This front half of a toy robot's trunk meets the back half on a vertical plane (z = 0, z forward; x from the centre, y from the floor), and between them they hold the head, both arms and the waist. The neck is a 20.2 mm journal, grooved for an 18 × 1.5 mm rubber ring that rubs in the bore, between 26 mm flanges at y = 227.85 and 231.75, with a rear lug 7 mm wide, out to radius 15.8 mm at y = 226 to 227.1, to be stopped at 90° each way; the waist is an oval ring with a 2.1 mm groove at y = 182.6, 61.2 by 44 mm at its floor, centred at z = -2, under a flange 68 mm wide. Each arm's axle passes the centre of its 35.6 mm shoulder ball at x = ±62, y = 221, rising 15° outward, with a 12 mm journal 19 mm inboard, a 9 mm spigot 29 mm inboard, and a click wheel between them whose strip spring (25.4 by 7 by 1.15 mm) lies 9 mm ahead; a prop on the back half holds each spigot from behind; 10 N may act 134 mm from the journal, and 100,000 are made yearly.

Neck and arms turn in the seam, so their half bores open to the rear and can all come off one core. That suits an ABS moulding with 1.8 mm walls.

The neck's half bore has 0.15 mm of play a side, and two ribs beside it meet the head's lug. The arms need a closer fit, 0.1 mm a side, because they have leverage: 10 N × 134 mm over bearings 9.9 mm apart is 135 N. The inner bearing is a fork 1.4 mm thick round the 9 mm spigot. Its prongs end 2.5 mm behind the axis and so back 7 mm of the spigot against a load along the seam, which makes 135 / (1.4 × 7) = 14 MPa.

Two pocketed seats for each strip spring leave 23.4 mm free between them, so that it can bend. At the foot, ribs 1.4 mm thick enter the waist's groove and reach up to 3 mm under its flange. They leave out the middle 30 mm, where the hem arches up. Four screw bosses take tapping screws from behind, which keeps the front clean.

CAD program (CadQuery, mm):

```python
"""Chest."""

import math
import cadquery as cq

WALL = 1.8
RIB = 1.4
DRAFT = 1
PIN_DRAFT = 0.6
SHUT_OFF = 3  # of windows, where cavity and core meet
HEM_RISE = 1.3  # at the seam: the hems of torso and feet lean, so that the mould shuts off on them
SKIN_DRAFT = 2.5  # of sculpted shells, at the seam
FACE_DRAFT = 2.5  # of the flat faces of round parts that lie in the seam
PLAY = 0.15  # a side, in moulded bearings
FIT = 0.05  # a side, between pieces that are set in each other
LINE = 0.5  # width of a panel line
LINE_DEEP = 0.2
SECTIONS = 18  # of a sculpted shell
REACH = 45  # past the top of any half shell
SCREW = (2.6, 8, 4.9, 2.2, 2.05, 5.6)
RING_GAP = 1.25  # at neck and wrists, which are greased
NECK_RING = 18
NECK_LUG = 7
NECK_R = NECK_RING / 2 + RING_GAP - PLAY
NECK_BEARING = (228, 231.6)
NECK_FLANGE = 13
COLLAR_R = 19
# Rows (Y, half width, height above the seam, fullness)
TORSO = [(171, 34, 25, 0.55), (180, 38.5, 27.5, 0.55), (192, 44.5, 31, 0.45), (202, 47.5, 32, 0.4), (212, 47, 30.5, 0.4),
         (221, 44.5, 25.5, 0.45), (227, 40.5, 19, 0.5), (230, 34.5, 12, 0.5), (231, 25, 2.5, 0.5)]
HEM = [(44, 172.5), (30, 175.8, 40), (13, 181.5, 30), (0, 186, 16)]
SHIELD = [(0, 209.3, 12), (9, 212.8, 3), (11, 224, 1.5)]
BIB = [(23.5, 229), (23.8, 212, 13), (12, 205, 22), (0, 204.6, 25)]
CHEST_VENTS = [[(26.8, 215.3), (32.3, 215.3), (31.3, 223.5), (27.6, 223.5)], [(27.4, 225.5), (30.8, 225.5), (30, 228), (27, 228)]]
CHEST_RIVETS = [(28.3, 180.5), (11.3, 186.3)]
ARMHOLE_BAND = [(33, 236), (34, 222, 30), (39.5, 199, 10), (45, 191.5), (55, 191.5), (55, 236)]
SHOULDER = (62, 221)
SHOULDER_TILT = 15
SOCKET_R = 20.5
SOCKET_DROP = 2.5
SOCKET_FACE = -17  # along the shoulder's axis, from the ball's centre
SOCKET_INSIDE = -20.2
TORSO_SCREWS = [(way * x, y, level) for x, y, level in ((35.6, 190.8, 4.5), (24, 223.8, 3)) for way in (-1, 1)]
WAIST = (32, 23)  # half width and half depth over the ribs
WAIST_BACK = 2
WAIST_VALLEY = 30.6
WAIST_GROOVE = 182.6  # for the torso
WAIST_RIB_END = 15  # leaves out only the hem's arch
BALL_R = 17.8
AXLE_R = 6
DETENT = (-28.2, -20.6)
JOURNAL_PLAY = 0.1
AXLE_SPIGOT = 4.5  # radius of the second bearing, inboard of the detent wheel
STRIP_HALF, STRIP_T, STRIP_W, STRIP_Z = 12.7, 1.15, 7, 9
END_PLAY = 0.2

SOCKET = cq.Location((*SHOULDER, 0), (0, 0, 1), SHOULDER_TILT)  # X along the left shoulder's axis
SOCKET_AXIS = SOCKET * cq.Location((0, -SOCKET_DROP, 0))


def tan(degrees):
    return math.tan(math.radians(degrees))


def both(points):
    """The right half of an outline, completed by its mirror image."""
    return [*points, *(point for point in flipped(points) if point[0])]


def flipped(points):
    return [(-x, *rest) for x, *rest in reversed(points)]


def paired(solids):
    return [*solids, *(solid.mirror("YZ") for solid in solids)]


def path(points, radius=0, grow=0.0, closed=True):
    """Edges through corners (x, y) or (x, y, radius), set off to the outside (or the right) by grow."""
    spots = [cq.Vector(*p[:2]) for p in points]
    sense = math.copysign(1, sum(a.cross(b).z for a, b in zip(spots, spots[1:] + spots[:1]))) if closed else 1
    corners = []
    for k, spot in enumerate(spots):
        come, go = (spot - spots[k - 1]).normalized(), (spots[(k + 1) % len(spots)] - spot).normalized()
        if not closed:
            come, go = go if k == 0 else come, come if k == len(spots) - 1 else go
        out = cq.Vector(come.y + go.y, -come.x - go.x) * (sense / (1 + come.dot(go)))
        turn, r = math.atan2(come.cross(go).z, come.dot(go)), points[k][2] if len(points[k]) > 2 else radius
        r = max(r + grow * sense * math.copysign(1, turn), 0) if r and abs(turn) > 0.01 else 0
        at, run = spot + out * grow, r * math.tan(abs(turn) / 2)
        middle = at + (go - come).normalized() * (r * (1 / math.cos(turn / 2) - 1)) if r else None
        corners.append((at - come * run, middle, at + go * run))
    edges = []
    for k, (start, middle, end) in enumerate(corners):
        if middle is not None:
            edges.append(cq.Edge.makeThreePointArc(start, middle, end))
        following = corners[(k + 1) % len(corners)][0]
        if (closed or k < len(corners) - 1) and (following - end).Length > 1e-5:
            edges.append(cq.Edge.makeLine(end, following))
    return edges


def outline(points, radius=0, grow=0.0):
    face = cq.Face.makeFromWires(cq.Wire.assembleEdges(path(points, radius, grow)))
    if face.normalAt().z > 0:
        return face
    return cq.Face.makeFromWires(cq.Wire.assembleEdges(path(points[::-1], radius, grow)))


def stroke(points, radius=0, width=LINE):
    """A narrow band along an open line."""
    left, right = (path(points, radius, way * width / 2, closed=False) for way in (-1, 1))
    ends = [cq.Edge.makeLine(left[0].startPoint(), right[0].startPoint()), cq.Edge.makeLine(left[-1].endPoint(), right[-1].endPoint())]
    return cq.Face.makeFromWires(cq.Wire.assembleEdges([*left, *right, *ends]))


def border(points, radius=0, width=LINE):
    """A narrow band along a closed line."""
    outer, inner = (cq.Wire.assembleEdges(path(points, radius, way * width / 2)) for way in (1, -1))
    return cq.Face.makeFromWires(outer, [inner])


def oblong(x0, x1, y0, y1):
    return [(x0, y0), (x1, y0), (x1, y1), (x0, y1)]


def prism(face, z0, z1, draft=0.0):
    """The face as it stands at z0, drawn out to z1; draft narrows it on the way."""
    solid = cq.Solid.extrudeLinear(face, cq.Vector(0, 0, abs(z1 - z0)), draft)
    return (solid if z1 > z0 else solid.mirror("XY")).moved(cq.Location((0, 0, z0)))


def cone(x, y, d, z0, z1, draft=PIN_DRAFT):
    """A round of diameter d at z0 that runs up to z1; draft narrows it on the way."""
    length = z1 - z0
    solid = cq.Solid.makeCone(d / 2, d / 2 - length * tan(draft), length)
    return solid.moved(cq.Location((x, y, z0), (0, 0, 1), math.degrees(math.atan2(0.8, 0.6))))


def turned(profile, plane="XZ"):
    """A round body along the plane's x axis from rising corners (along the axis, radius, corner radius). Its flat ends get draft."""
    first, last = (profile[k][0] + way * (profile[k][1] - 1) * tan(FACE_DRAFT) for k, way in ((0, -1), (-1, 1)))
    face = outline([(first, 0), (first, 1), *profile, (last, 1), (last, 0)])
    solid = cq.Solid.revolve(face, 360, cq.Vector(0, 0, 0), cq.Vector(1, 0, 0))
    return solid.moved(cq.Location(cq.Plane.named(plane)) * cq.Location((0, 0, 0), (1, 0, 0), 80))


def eased(rows, count):
    """Rows at even steps, on curves that pass through the given ones and never overshoot them."""
    steps = [math.hypot(b[0] - a[0], max(abs(v - u) for u, v in zip(a[1:3], b[1:3]))) for a, b in zip(rows, rows[1:])]
    rates = [[(v - u) / h for u, v in zip(a, b)] for a, b, h in zip(rows, rows[1:], steps)]
    slopes = [rates[0], *([2 * p * q / (p + q) if p * q > 0 else 0 for p, q in zip(a, b)] for a, b in zip(rates, rates[1:])), rates[-1]]
    out = []
    for i in range(count):
        s, k = i * sum(steps) / (count - 1), 0
        while k < len(steps) - 1 and s > steps[k]:
            s, k = s - steps[k], k + 1
        t, h = s / steps[k], steps[k]
        out.append([(1 + 2 * t) * (1 - t) ** 2 * a + t * (1 - t) ** 2 * h * p + t * t * (3 - 2 * t) * b + t * t * (t - 1) * h * q
                    for a, b, p, q in zip(rows[k], rows[k + 1], slopes[k], slopes[k + 1])])
    return out


def set_in(rows, inset):
    """The rows of the surface that lies inset under the given one."""
    lines = []
    for column in (1, 2):
        ahead = [cq.Vector(b[0] - a[0], b[column] - a[column]).normalized() for a, b in zip(rows[:1] + rows, rows[1:] + rows[-1:])]
        lines.append([(row[0] + inset * d.y, row[column] - inset * d.x) for row, d in zip(rows, ahead)])

    def width_at(line, at):
        k, end = 0, len(line)
        while k < end:
            middle = (k + end) // 2
            if at < line[middle][0]:
                end = middle
            else:
                k = middle + 1
        k = min(max(k, 1), len(line) - 1)
        (t0, v0), (t1, v1) = line[k - 1:k + 1]
        return v0 + (v1 - v0) * min(max((at - t0) / (t1 - t0), 0), 1)

    return [(at, width_at(lines[0], at), high, row[3]) for (at, high), row in zip(lines[1], rows)]


def arch(full, past):
    """Poles of a half section of unit size, from an ellipse (0) to nearly square (1), run on past the seam."""
    right = [r + (s - r) * full for r, s in zip((1, 1 + 0.45j, 0.77 + 0.9j, 0.29 + 1.2j), (1, 1 + 1.015j, 1 + 1.015j, 1 + 1.015j))]
    poles = right + [-p.conjugate() for p in reversed(right)]
    for t in (1 + past, (1 + 2 * past) / (1 + past)):
        longer = []
        while poles:
            longer.append(poles[0])
            poles = [p + (q - p) * t for p, q in zip(poles, poles[1:])]
        poles = longer[::-1]
    return poles


def skin(rows, inset=0.0):
    """A smooth body through rows (Y, half width, height above the seam, fullness)."""
    fine = eased(rows, 4 * SECTIONS + 1)
    wires = []
    for y, half, high, full in (set_in(fine, inset) if inset else fine)[::4]:
        lean = high * tan(SKIN_DRAFT)
        poles = [cq.Vector(p.real * (half - lean * p.imag), y, high * p.imag) for p in arch(full, 0.02 + 0.004 * inset)]
        back = [poles[-1], cq.Vector(0, y, -(half + 2 * inset + 4)), poles[0]]
        wires.append(cq.Wire.assembleEdges([cq.Edge.makeBezier(poles), cq.Edge.makeBezier(back)]))
    return cq.Solid.makeLoft(wires)


def raised(body, faces):
    """Panels with these outlines that reach up to a larger body."""
    return [prism(face, -0.3, REACH, DRAFT / 1.5).intersect(body) for face in faces]


def engraved(body, faces):
    """Cutters for panel lines that reach down to a smaller body."""
    return cq.Compound.makeCompound([prism(face, -0.3, REACH) for face in faces]).cut(body)


def rib(points, end):
    """A rib with this outline at its free end, which grows toward the shell."""
    return prism(outline(points, grow=(REACH - end) * tan(PIN_DRAFT)), REACH, end, PIN_DRAFT)


def bosses(joints):
    return [cone(x, y, SCREW[5], level, REACH, -PIN_DRAFT).cut(cone(x, y, SCREW[4] + 0.1, level - 0.1, REACH + 1)) for x, y, level in joints]


def oval(profile):
    """A body of the waist's section."""
    squash = cq.Matrix([[1, 0, 0, 0], [0, 1, 0, 0], [0, 0, WAIST[1] / WAIST[0], 0], [0, 0, 0, 1]])
    return turned(profile, "YZ").transformGeometry(squash).moved(cq.Location((0, 0, -WAIST_BACK)))


def torso_body():
    socket = turned([(-31, SOCKET_R + 0.5), (SOCKET_FACE - 0.8, SOCKET_R, 4)]).moved(SOCKET_AXIS)
    collar = turned([(222, COLLAR_R), (NECK_BEARING[1] - 0.45, COLLAR_R, 0.8)], "YZ")
    band = raised(skin(TORSO, -0.8), [outline(points) for points in (ARMHOLE_BAND, flipped(ARMHOLE_BAND))])
    return skin(TORSO).fuse(*band).fuse(collar, *paired([socket]))


def torso_room():
    socket = turned([(-31, SOCKET_R + 0.5 - WALL), (SOCKET_INSIDE - 0.7, SOCKET_R - WALL, 2)]).moved(SOCKET_AXIS)
    wall = turned([(-27, SOCKET_R - 3.5), (0, SOCKET_R - 3.5)]).moved(SOCKET_AXIS)
    bearing = prism(outline(oblong(-14, 14, NECK_BEARING[0] - 0.45, 240)), REACH, -2, PIN_DRAFT)
    return skin(TORSO, WALL).cut(bearing, *paired([wall])).fuse(*paired([socket]))


def torso_openings():
    """Neck and shoulder bearings, and the hem."""
    shoulder = turned([(SOCKET_INSIDE - 1, AXLE_R + JOURNAL_PLAY), (-BALL_R - 0.45, AXLE_R + JOURNAL_PLAY), (-BALL_R + 1.6, 12.5), (-BALL_R + 4, 12.5)]).moved(SOCKET)
    neck = turned([(NECK_BEARING[0] - 1, NECK_R + PLAY), (NECK_BEARING[1] + 1, NECK_R + PLAY)], "YZ")
    hem = prism(outline([*both(HEM), (-44, 165), (44, 165)], grow=HEM_RISE - 0.3), -1, 31.5, SHUT_OFF)
    return cq.Compound.makeCompound([neck, *paired([shoulder]), hem])


def waist_ribs():
    y = WAIST_GROOVE
    waist = oval([(y - 3, WAIST_VALLEY + PLAY), (y + 3, WAIST_VALLEY + PLAY)])
    return [plate.cut(waist) for plate in paired([rib(oblong(WAIST_RIB_END, 44, y - RIB / 2, y + RIB / 2), 0)])]


def strip_pocket():
    x0 = DETENT[0]
    return prism(outline(oblong(x0 - 0.1, x0 + STRIP_W + 0.3, -STRIP_HALF - 0.15, STRIP_HALF + 0.15)), STRIP_Z - 2, STRIP_Z + STRIP_T)


def detent_seats():
    """The detent strip spans two seats."""
    x0, x1 = DETENT
    return [rib(oblong(x0 - 1.3, x1 + 1, *sorted((way * (STRIP_HALF - 1), way * (STRIP_HALF + 1.4)))), STRIP_Z - 0.8).cut(strip_pocket()).moved(SOCKET)
            for way in (-1, 1)]


def spigot_bearing():
    """A fork in the chest takes the shoulder axle's spigot and its thrust."""
    face, r = DETENT[0] - END_PLAY, AXLE_SPIGOT + JOURNAL_PLAY
    slot = prism(outline([(-r - 0.1, -5), (-r, r, r - 0.2), (r, r, r - 0.2), (r + 0.1, -5)]), face - 3, face + 1)
    slot = slot.moved(cq.Location(cq.Plane.named("YZ")))
    return rib(oblong(face - RIB, face, 0.5 - STRIP_HALF, STRIP_HALF - 0.5), -2.5).cut(slot).moved(SOCKET)


def make_chest():
    neck_stops = paired([rib(oblong(NECK_FLANGE + 0.5, NECK_FLANGE + 3, NECK_BEARING[0] - 2.2, NECK_BEARING[1]), NECK_LUG / 2 + FIT)])
    marks = [border(points, 0.8) for vent in CHEST_VENTS for points in (vent, flipped(vent))]
    marks += [border(oblong(-2, 2, -1, 1), 0.95).moved(cq.Location((way * x, y, 0), (0, 0, 1), -way * 18)) for x, y in CHEST_RIVETS for way in (-1, 1)]

    # Ribs and bosses stay standing in the room; the spigot bearings reach past the seam
    bearings = paired([spigot_bearing()])
    inside = [*bosses(TORSO_SCREWS), *waist_ribs(), *paired(detent_seats()), *bearings, *neck_stops]
    beyond = cq.Solid.makeBox(900, 900, 200, cq.Vector(-450, -450, -200))
    body = torso_body().fuse(*raised(skin(TORSO, -1), [outline(both(SHIELD))]))
    shell = body.cut(beyond).cut(torso_room().cut(*inside))
    shell = shell.fuse(*(bearing.intersect(beyond) for bearing in bearings))

    return (
        cq.Workplane(obj=shell)
        .cut(torso_openings())
        .cut(engraved(skin(TORSO, LINE_DEEP), [stroke([*BIB, *flipped(BIB)[1:]]), *marks]))
    )


result = make_chest()
```
